Each drive wheel of our indoor robot has a rim in two equal halves, bolted face to face; we need twenty halves a year. The tyre is a foam-filled 3.00-4, which hardly stretches. Its beads sit on a diameter of 100 mm, with 55 mm between the rim's flanges.

The rim goes on a steel hub with a register 31.95 mm in diameter and 8 mm long. The hub's 76 mm flange lies flat against the inner half and has four M6 threads on a 58 mm circle. That flange and the bolt heads must fit inside the rim.

A wheel carries about 300 N at rest and perhaps 900 N over a sill. The motor can put 40 N m through it.

Because the tyre won't stretch over a flange, each half enters it from its own side, and the bolts draw the two together. Both halves are the same part, turned from 6061-T6 and then drilled.

The web is 4 mm thick, so two of them fill the hub's 8 mm register, and a 32 mm bore centres them. The barrel is 27.5 mm long from the joint to the flange, half of the tyre's 55 mm. The flange rises to 122 mm and is 3.5 mm thick.

Inside, the barrel tapers from 3 mm of wall at the flange to 5 mm near the web, where it bends most. The narrowest inside diameter, at the web, is 86 mm, which clears the hub's 76 mm flange. Four 6.6 mm holes take the M6 bolts. At 40 N m each bolt sees 40 / (4 x 0.029) = 345 N, which friction between the clamped faces can carry. Four 14 mm windows lie between the bolts.

The part in CadQuery (millimetres):

```python
"""Rim half."""

import cadquery as cq

CLEAR = {3: 3.4, 4: 4.5, 5: 5.5, 6: 6.6, 8: 9, 10: 11}  # ISO 273, medium
LEAD = 0.5
BEAD_D, RIM_W, RIM_D, RIM_T, RIM_LIP = 100, 55, 122, 4, 3.5  # rim for a 3.00-4 tyre
RIM_BOLT_R, RIM_WINDOW_R, RIM_WINDOW_D = 29, 32, 14
HUB_D = 32

RIM_TOP = RIM_W / 2 + RIM_LIP

# The sloping inner wall, from the web up to the lip
wall_foot = cq.Vector(BEAD_D / 2 - 5, RIM_T)
wall_top = cq.Vector(BEAD_D / 2 - 3, RIM_TOP)
wall_dir = (wall_top - wall_foot).normalized()

# A half section (radius, z), with its chamfers
RIM_HALF = [
    (HUB_D / 2, LEAD),
    (HUB_D / 2 + LEAD, 0),
    (BEAD_D / 2 - LEAD, 0),
    (BEAD_D / 2, LEAD),
    (BEAD_D / 2, RIM_W / 2),
    (RIM_D / 2 - 1, RIM_W / 2),
    (RIM_D / 2, RIM_W / 2 + 1),
    (RIM_D / 2, RIM_TOP - 1),
    (RIM_D / 2 - 1, RIM_TOP),
    (wall_top.x + 1.5, RIM_TOP),
    wall_top - wall_dir * 1.5,
    wall_foot + wall_dir * 2,
    (wall_foot.x - 2, RIM_T),
    (HUB_D / 2 + LEAD, RIM_T),
    (HUB_D / 2, RIM_T - LEAD),
]

web = cq.Workplane("XY", origin=(0, 0, RIM_T))

result = (
    cq.Workplane("XZ")
    .polyline(RIM_HALF)
    .close()
    .revolve(360, (0, 0), (0, 1))
    .copyWorkplane(web)
    .polarArray(RIM_BOLT_R, 0, 360, 4)
    .hole(CLEAR[6], RIM_T)
    .copyWorkplane(web)
    .polarArray(RIM_WINDOW_R, 45, 360, 4)
    .hole(RIM_WINDOW_D, RIM_T)
)
```
